The body of a cleaning drone is two flat plates, held apart by the arm clamps at its corners. Midway between the corners they need a spacer.

- The plates' inner faces are parallel and 48 mm apart.
- Each plate has a 3.4 mm hole on the spacer's axis.
- Below, the fastener passes through 2.5 mm of plate. Above, it passes through the 2.5 mm plate and a 1.5 mm equipment deck, which it also holds down.
- Deck and equipment weigh about 0.2 kg, shared by four spacers. The main load is the pull of the fasteners, about 1 kN.
- Either plate must come off without the other.
- Outdoors, with some damp.
- 400 a year.

Length is the size that matters here: 48 mm between faced ends, so that the plates stay flat when the arm clamps are tightened. Since each plate must come off alone, both ends have their own thread instead of one long bolt.

The 3.4 mm holes suit M3. An M3 x 8 screw bites 5.5 mm below and 4 mm above; the threads are 8 mm deep, so it never bottoms.

I take 8 mm round bar in 6061, sawn, faced and tapped. Around the thread 2.5 mm of wall remains, and 1 kN over that ring of 43 mm² is 23 MPa. Nothing asks for steel. The ends have 0.3 mm chamfers, and black anodising deals with the damp.

CAD program (OpenSCAD, mm):

```openscad
// Standoff.

$fn = 96;
eps = 0.01;

ARM_Z = 482;
PITCH = [[3, 0.5], [4, 0.7], [5, 0.8]];
ROOT_H = 48;
FLOOR_Z = ARM_Z - ROOT_H / 2;
DECK_Z = ARM_Z + ROOT_H / 2;
STANDOFF_D = 8;
STANDOFF_TAP = 8;
CHAMFER = 0.3;

height = DECK_Z - FLOOR_Z;

// The section of the turned piece.
module half_section(d, h, edge) {
    polygon([
        [0, 0],
        [d / 2 - edge, 0],
        [d / 2, edge],
        [d / 2, h - edge],
        [d / 2 - edge, h],
        [0, h]
    ]);
}

module drill(d, depth) {
    translate([0, 0, -depth])
        cylinder(d = d, h = depth + eps);
}

// A blind thread, drilled four pitches deeper.
module tap(m, depth) {
    pitch = lookup(m, PITCH);
    drill(m, depth);
    drill(m - pitch, depth + 4 * pitch);
}

difference() {
    rotate_extrude()
        half_section(STANDOFF_D, height, CHAMFER);

    translate([0, 0, height])
        tap(3, STANDOFF_TAP);
    rotate([180, 0, 0])
        tap(3, STANDOFF_TAP);
}
```
